- Carries the track pulley's shaft, so that belt pull stays out of the gearmotor.
- Datum: the gearmotor's mounting face, z outward along the shaft.
- Gearmotor: 58 x 40 face, its middle 11 to one side of the shaft; four M4 at 48 x 30 about that middle.
- Hull wall: inner face z 33, 2 thick, 28.3 opening, same screw pattern. The screws pass from the wall into the motor.
- Deck rail: a 10 mm square bar along the wall, z 23 to 33, its underside 20 above the shaft. It is already in place when the housing slides in under it.
- Pulley: a 46 mm recess surrounds the shaft from z 38 to 57.1, with a 1 mm circlip against its floor.
- On the shaft: bearing 6000 (26 x 8) at z 20 to 28, held by a bore circlip; bearing 6900 (22 x 6) at z 41 to 47; seal 19 x 7 outside it.
- A set screw at z 9 must be reached from above, on either hand.
- Belt load: 300 N at z 55.5. Dusty. 300 a year.

The belt acts outside both bearings. With their centres at z 24 and 44, the outer one takes 300 x 31.5 / 20 = 473 N and the inner one 173 N. So the outer bearing should sit as far under the pulley as it can. A nose 28 across reaches to z 55, inside the recess and 1 mm short of the circlip.

The part is milled from 6061. The seats step down from 26 to 22 to 19 away from the motor, so all three are bored from that side in one set-up and share an axis. The nose keeps a 3 mm wall round the 22 seat. Its outside also centres the housing in the wall.

The body is a plain block, 58 x 39 x 33, that fills the space between motor and wall. Four through holes let the same screws clamp wall, housing and motor. A 6 mm hole crosses the whole block at z 9, so a key gets in from above on either hand.

The block is 1 narrower than the motor's face, to pass under the deck rail. At the motor's 40 it would have no gap there: half of 40 is 20, and the rail's underside is 20 above the shaft. A block or rail slightly over size would bind. At 39 across, with the shaft in the middle, the block leaves 0.5 under the rail on either hand.

The model, in build123d:

```python
"""Drive housing."""

from build123d import *

SIDES = (-1, 1)
CLEAR = {3: 3.4, 4: 4.5, 5: 5.5, 6: 6.6, 8: 8.4, 10: 10.3}  # clearance holes
LEAD_IN = 0.4
WORM_GEAR_MOTOR_BOX_L = 58  # gearbox length
WORM_GEAR_MOTOR_BOX_W = 40  # gearbox width
WORM_GEAR_MOTOR_END = 18  # from the shaft to the gearbox's far end
WORM_GEAR_MOTOR_HX = 48  # fixing holes, along the gearbox
WORM_GEAR_MOTOR_HY = 30  # fixing holes, across
INTERNAL_CIRCLIP_GROOVE = 27.2  # groove diameter
F608, B6900, B6000 = (8, 22, 7, 12.5), (10, 22, 6, 13.8), (10, 26, 8, 15.1)
SEAT_D = F608[1] - 0.01  # a light press fit for the 22 mm outer rings
WORM_L = WORM_GEAR_MOTOR_BOX_L
WORM_W = WORM_GEAR_MOTOR_BOX_W
WORM_MID = WORM_L / 2 - WORM_GEAR_MOTOR_END
WORM_HOLES = [(WORM_MID + x * WORM_GEAR_MOTOR_HX / 2, y * WORM_GEAR_MOTOR_HY / 2) for x in SIDES for y in SIDES]
HOUSING_L, NOSE_D, NOSE_END, CORNER_R = 33, 28, 55, 3
HOUSING_W = WORM_W - 1  # leaves 0.5 under the deck rail, on either hand
FIXED_BEARING_AT, FREE_BEARING_AT = 20, 41
SEAL_D = 19
KEY_HOLE_D, SOCKET_SCREW_AT = 6, 9
BORE_GROOVE_D, BORE_GROOVE_W = INTERNAL_CIRCLIP_GROOVE, 1.3  # DIN 472 26 x 1.2
UP = (Align.CENTER, Align.CENTER, Align.MIN)
DOWN = (Align.CENTER, Align.CENTER, Align.MAX)


def turned(*outline):
    """The half section of a round piece, from (radius, z) corners."""
    with BuildSketch(Plane.XZ) as section:
        with BuildLine():
            Polyline(*outline, close=True)
        make_face()
    return section.sketch


with BuildPart() as housing:
    with BuildSketch():
        with Locations((WORM_MID, 0)):
            RectangleRounded(WORM_L, HOUSING_W, CORNER_R)
    extrude(amount=HOUSING_L)
    Cylinder(NOSE_D / 2, NOSE_END, align=UP)
    chamfer(housing.faces().sort_by(Axis.Z)[-1].edges(), LEAD_IN)
    fixed, free = FIXED_BEARING_AT + B6000[2], FREE_BEARING_AT + B6900[2]
    revolve(turned((0, 0), (B6000[1] / 2 + LEAD_IN, 0), (B6000[1] / 2, LEAD_IN), (B6000[1] / 2, fixed), (SEAT_D / 2, fixed), (SEAT_D / 2, free),
                   (SEAL_D / 2, free), (SEAL_D / 2, NOSE_END - LEAD_IN), (SEAL_D / 2 + LEAD_IN, NOSE_END), (0, NOSE_END)), Axis.Z, mode=Mode.SUBTRACT)
    with Locations((0, 0, FIXED_BEARING_AT)):
        Cylinder(BORE_GROOVE_D / 2, BORE_GROOVE_W, align=DOWN, mode=Mode.SUBTRACT)
    with Locations(WORM_HOLES):
        Hole(CLEAR[4] / 2)
    with Locations(Location((0, 0, SOCKET_SCREW_AT), (90, 0, 0))):
        Hole(KEY_HOLE_D / 2)  # the key reaches the set screw from above, on either side of the hull

result = housing.part
```
